Each of the rover's four wheels needs a disc that joins hub, rim and tyre seat. That makes four a year.

Datum: the wheel's axis and the hub's flat outer face. The hub has a centring boss, 110 mm across and 14 mm high, and five M8 threads on a 160 mm circle. Midway between them five M6 screw heads stand up, 10 mm across and 6 high. The rim is an aluminium tube, 332 mm outside with a 3 mm wall, which ends 4 mm beyond the datum face and is joined for good. A removable ring carries the tyre's outer bead. It sits 16 mm from the datum face, has a 298 mm bore, fits over the disc with a 342.2 mm socket, and takes ten M8 screws on a 312 mm circle.

The tyre has no tube and holds up to 3.5 bar. The drive gives 915 N m at its peak. The wheel bears 1565 N, centred 73 mm inboard of the datum face, and 490 N sideways at the tread.

The disc must be welded to the tube and still run true. It is therefore milled from 6061 plate, which welds well, and its bore, the hub's bolt holes, the rim that centres the ring and the O-ring seat are cut in the welded wheel, in one clamping.

A 4 mm spigot centres it in the tube. Its rim is 342 mm across, which leaves a 5 mm ledge outside the tube for the weld. An open seat at the outer edge, 2.3 mm deep and 3.6 wide, takes a 3 mm O-ring. Against the ring's socket that is squeezed by 0.6 mm, and a 20° lead-in keeps the ring from being cut.

The rim stays 16 mm thick for the ten tapped M8 holes. Inside it the face is dished to 8 mm, which saves weight and sinks the hub's screws. Five 11 mm holes clear the M6 heads.

Five spokes 48 mm wide line up with the hub's bolts. At 915 N m each takes 1262 N at 145 mm radius, about 18 MPa over its 45 mm length. Bending under the side force is still to be tested.

The model, in FreeCAD:

```python
"""Outer disc."""

import math
import FreeCAD as App
import Part
from FreeCAD import Vector

CLEAR = {3: 3.4, 4: 4.5, 5: 5.5, 6: 6.6, 8: 9, 10: 11, 12: 13}
WELD_GAP = 0.2  # round a piece that is welded or bonded into a cut hole
CUTTER_R = 11
CAP_BOSS = (110, 72, 14)
CAP_BOLTS = (160, 5)
BARREL_D, BARREL_T, BARREL_SPIGOT = 332, 3, 4  # the beads pass over it freely, and it leaves the outer disc a ledge of 5 for a weld of 3
OUTER_DISC_D, OUTER_DISC_T, DISH = 342, 16, 8
SPOKES, SPOKE_W, WINDOW = 5, 48, (100, 145)
BEAD_RING_BORE = 298
BEAD_BOLTS = (312, 10)
RIM_CORD_SEAT = (2.3, 3.6)
CORD_SLOPE = 20
DISC_LEAD = 1.2

AXIS = Vector(0, 0, 1)


def half_section(points):
    """A face in the XZ plane from a closed line of (r, z) points."""
    line = [Vector(x, 0, z) for x, z in points]
    return Part.Face(Part.makePolygon(line + line[:1]))


def ring(outer, inner, height, z=0):
    base = Vector(0, 0, z)
    return Part.makeCylinder(outer, height, base).cut(Part.makeCylinder(inner, height, base))


def circle_of(bolts, start=0):
    """Places on a bolt circle (diameter, count)."""
    angles = [math.radians(start + 360 * k / bolts[1]) for k in range(bolts[1])]
    return [Vector(bolts[0] / 2 * math.cos(a), bolts[0] / 2 * math.sin(a), 0) for a in angles]


def holes(radius, places):
    return [Part.makeCylinder(radius, OUTER_DISC_T, place) for place in places]


def wheel_windows():
    spoke = Part.makeBox(WINDOW[1], SPOKE_W, OUTER_DISC_T, Vector(10, -SPOKE_W / 2, 0))
    windows = ring(WINDOW[1], WINDOW[0], OUTER_DISC_T)
    for k in range(SPOKES):
        windows = windows.cut(spoke.rotated(Vector(0, 0, 0), AXIS, 360 * k / SPOKES))
    return [w.makeFillet(CUTTER_R, [e for e in w.Edges if e.BoundBox.ZLength > OUTER_DISC_T / 2])
            for w in windows.Solids]


r, spigot, (deep, wide) = OUTER_DISC_D / 2, BARREL_D / 2 - BARREL_T - WELD_GAP, RIM_CORD_SEAT
disc = half_section([(CAP_BOSS[0] / 2, 0), (spigot, 0), (spigot, BARREL_SPIGOT), (r, BARREL_SPIGOT), (r, OUTER_DISC_T - wide), (r - deep, OUTER_DISC_T - wide),
                     (r - deep, OUTER_DISC_T - DISC_LEAD), (r - deep - DISC_LEAD * math.tan(math.radians(CORD_SLOPE)), OUTER_DISC_T),
                     (CAP_BOSS[0] / 2, OUTER_DISC_T)]).revolve(Vector(0, 0, 0), AXIS, 360)
disc = disc.cut(ring(BEAD_RING_BORE / 2 - 2, CAP_BOSS[0] / 2 + 10, DISH, OUTER_DISC_T - DISH))
disc = disc.cut(wheel_windows())
disc = disc.cut(holes(CLEAR[8] / 2, circle_of(CAP_BOLTS)))
disc = disc.cut(holes(11 / 2, circle_of(CAP_BOLTS, 36)))  # over the hub's M6 screw heads
disc = disc.cut(holes(8 / 2, circle_of(BEAD_BOLTS, 18)))

result = disc
Part.show(result)
```
